The tail of our carrier is closed on top by a 1.9 mm steel plate that also holds the battery pocket. People lean on it, so it needs a rib underneath on each side of the pocket.

The rib runs fore and aft from the rear face of a steel cross member to the inner face of the rear wall, 237.8 mm behind it. The pocket's side is 141.5 mm from the carrier's centre line, and panel nuts on the rear wall begin at 179 mm; stay between them. Cables pass 30 mm below the plate.

Take 500 N at mid-length on one rib. The space below is dry, but everything is coated after welding. We build 600 ribs a year.

A folded channel, open downward, gives depth for little weight and lets powder reach its inside. It is 32 mm wide and 22 mm deep in 1.9 mm S235, the plate's own thickness, so the two weld evenly.

As a beam on two ends it sees 500 × 238/4 = 29,700 N mm. The section modulus at the leg tips is about 450 mm³, which gives 66 MPa against a yield of 235.

The width fits the 37.5 mm between pocket and panel nuts, and leaves a flat of about 24 mm against the plate between the bends. The legs stop 8 mm above the cables. Both ends are square and butt against their neighbours for welding. The blank is a plain laser-cut rectangle with two bends and no holes.

The part in FreeCAD (millimetres):

```python
"""Tail stiffener. The origin is at the middle of its length and width, on the plate's underside; y runs fore and aft, z up.
On the carrier its middle stands 158.5 to the side of the centre line."""

import FreeCAD as App
import Part
from FreeCAD import Vector

SKIN = 1.52
THIN = 1.9
BEND_R = 2
TAIL_Y = 597
MEMBER_W = 25.4
MEMBER_Y = 345
STIFFENER_W = 32
STIFFENER_H = 22
WET_Y = MEMBER_Y + MEMBER_W / 2
TAIL_STIFFENER_L = TAIL_Y - SKIN - WET_Y


def long_edges(shape, z):
    """The edges along y at height z."""
    return [e for e in shape.Edges
            if abs(e.CenterOfMass.z - z) < 1e-4 and abs(e.BoundBox.YLength - length) < 1e-3]


length = TAIL_STIFFENER_L

half = STIFFENER_W / 2
stiffener = Part.makeBox(STIFFENER_W, length, STIFFENER_H, Vector(-half, -length / 2, -STIFFENER_H))
channel = Part.makeBox(STIFFENER_W - 2 * THIN, length + 2, STIFFENER_H,
                       Vector(-half + THIN, -length / 2 - 1, -STIFFENER_H - THIN))
stiffener = stiffener.cut(channel)
stiffener = stiffener.makeFillet(BEND_R, long_edges(stiffener, -THIN))
stiffener = stiffener.makeFillet(BEND_R + THIN, long_edges(stiffener, 0))

result = stiffener
Part.show(result)
```
